- Job: passes the drive between two parallel shafts, 12.5 mm apart, in a toy car's gearbox. Positions are along the shaft from the case's seam.
- It runs loose on a nylon journal of 4.3 mm, between a 6.4 mm flange at -0.65 and another gear's face at 6.75.
- Driven by a pinion of 11 teeth, module 0.5, shift +0.45, free to mesh from -2 to 3.25.
- Drives a wheel of 36 teeth, module 0.5, shift -0.3, lying from 3.35 to 6.35.
- Pressure angle 20 degrees. The case leaves a radius of 10.5 mm.
- About 300 rpm. Pushing the car loads it with up to 74 mN m.
- No lubricant can be relied on.
- 100,000 a year.

The 12.5 mm centres and module 0.5 make 50 teeth a pair, so this gear has 39 and 14 teeth, with shifts opposite to its mates'. The large wheel is 20.2 mm over its tips and clears the case by 0.4 mm.

I mould both in one piece of acetal, which runs dry on nylon. The bore is 4.4 mm. Under the small pinion's roots that leaves a wall of 0.8 mm, so the journal could hardly be thicker. The length is 7.1 mm in a space of 7.4 mm, for free running.

The wheel is 3 mm wide at its teeth, on a web of 1.6 mm. Three gates feed the web evenly, which helps to keep the rim round. They lie in dimples 5.6 mm from the axis, outside the flange that the gear rubs on.

The model, in CadQuery:

```python
"""Compound gear. Runs on the nylon journal. z = 0 is the wheel's gated face, which lies at -0.5 (FIRST_X) from the case's seam."""

import math
import cadquery as cq


class Gear:
    def __init__(self, teeth, module, shift, addendum):
        self.teeth, self.module, self.shift, self.addendum = teeth, module, shift, addendum


ROUND_DRAFT = 1
LEAD_IN = 0.3
RUNNING_PLAY = 0.1
PRESSURE, BACKLASH = 20, 0.1
FIRST_WHEEL = Gear(39, 0.5, -0.45, 1.1)
FIRST_PINION = Gear(14, 0.5, 0.3, 1)
GEAR_FACE = 3
FINAL_FACE = 6
GEAR_WEB = 1.6
GEAR_RIM = 1.3
GATE_R, GATE_D, GATE_PIP, GATE_DIMPLE = 5.6, 0.8, 0.2, (2, 0.3)  # three pin gates in dimples, clear of the thrust faces
FIRST_X = -0.5
BUSH_D = 4.3
SHAFT_PLAY = 0.3
STACK_X = 12.9
FINAL_X = STACK_X - SHAFT_PLAY / 2 - FINAL_FACE


def polar(radius, degrees):
    return radius * math.cos(math.radians(degrees)), radius * math.sin(math.radians(degrees))


def half_tooth(gear, radius):
    """Half the angle that an involute tooth fills at that radius."""
    involute = lambda angle: math.tan(angle) - angle
    pressure, pitch_r = math.radians(PRESSURE), gear.module * gear.teeth / 2
    thick = gear.module * (math.pi / 2 + 2 * gear.shift * math.tan(pressure)) - BACKLASH / 2
    return thick / 2 / pitch_r + involute(pressure) - involute(math.acos(min(pitch_r * math.cos(pressure) / radius, 1)))


def root_radius(gear):
    return gear.module * (gear.teeth / 2 + gear.shift - 1.25)


def gear_outline(gear, z=0, gap_at=None):
    """A tooth lies on +x, or a gap at that angle."""
    pitch_r, root = gear.module * gear.teeth / 2, root_radius(gear)
    tip = pitch_r + gear.module * (gear.addendum + gear.shift)
    start = max(pitch_r * math.cos(math.radians(PRESSURE)), root + 0.05)
    pitch = 360 / gear.teeth
    first = 0 if gap_at is None else gap_at + pitch / 2
    at = lambda tooth, side, r: polar(r, first + tooth * pitch + side * math.degrees(half_tooth(gear, r)))
    outline = cq.Workplane("XY", origin=(0, 0, z)).moveTo(*at(0, -1, root))
    for tooth in range(gear.teeth):
        outline = (
            outline.lineTo(*at(tooth, -1, start))
            .threePointArc(at(tooth, -1, (start + tip) / 2), at(tooth, -1, tip))
            .lineTo(*at(tooth, 1, tip))
            .threePointArc(at(tooth, 1, (start + tip) / 2), at(tooth, 1, start))
            .lineTo(*at(tooth, 1, root))
            .threePointArc(polar(root, first + (tooth + 0.5) * pitch), at(tooth + 1, -1, root))
        )
    return outline.close()


def spur_wheel(gear, face):
    """A toothed rim on a web that lies on z = 0 and is gated there."""
    recess_r, depth = root_radius(gear) - GEAR_RIM, face - GEAR_WEB
    recess = cq.Solid.makeCone(
        recess_r,
        recess_r - depth * math.tan(math.radians(ROUND_DRAFT)),
        depth,
        cq.Vector(0, 0, face),
        cq.Vector(0, 0, -1),
    )
    dimples = cq.Workplane("XY").polarArray(GATE_R, 0, 360, 3).circle(GATE_DIMPLE[0] / 2).extrude(GATE_DIMPLE[1])
    pips = (
        cq.Workplane("XY", origin=(0, 0, GATE_DIMPLE[1] - GATE_PIP))
        .polarArray(GATE_R, 0, 360, 3)
        .circle(GATE_D / 2)
        .extrude(GATE_PIP)
    )
    return gear_outline(gear).extrude(face).cut(recess).cut(dimples).union(pips)


wheel = FIRST_WHEEL
pinion = FIRST_PINION
gap_at = 0
journal = BUSH_D
length = FINAL_X - SHAFT_PLAY / 2 - FIRST_X

result = (
    spur_wheel(wheel, GEAR_FACE)
    .union(gear_outline(pinion, GEAR_WEB, gap_at).extrude(length - GEAR_WEB))
    .cut(cq.Workplane("XY").circle((journal + RUNNING_PLAY) / 2).extrude(length))
    .edges(cq.selectors.BoxSelector((-3, -3, -0.1), (3, 3, 0.1), boundingbox=True))
    .chamfer(LEAD_IN)
)
```
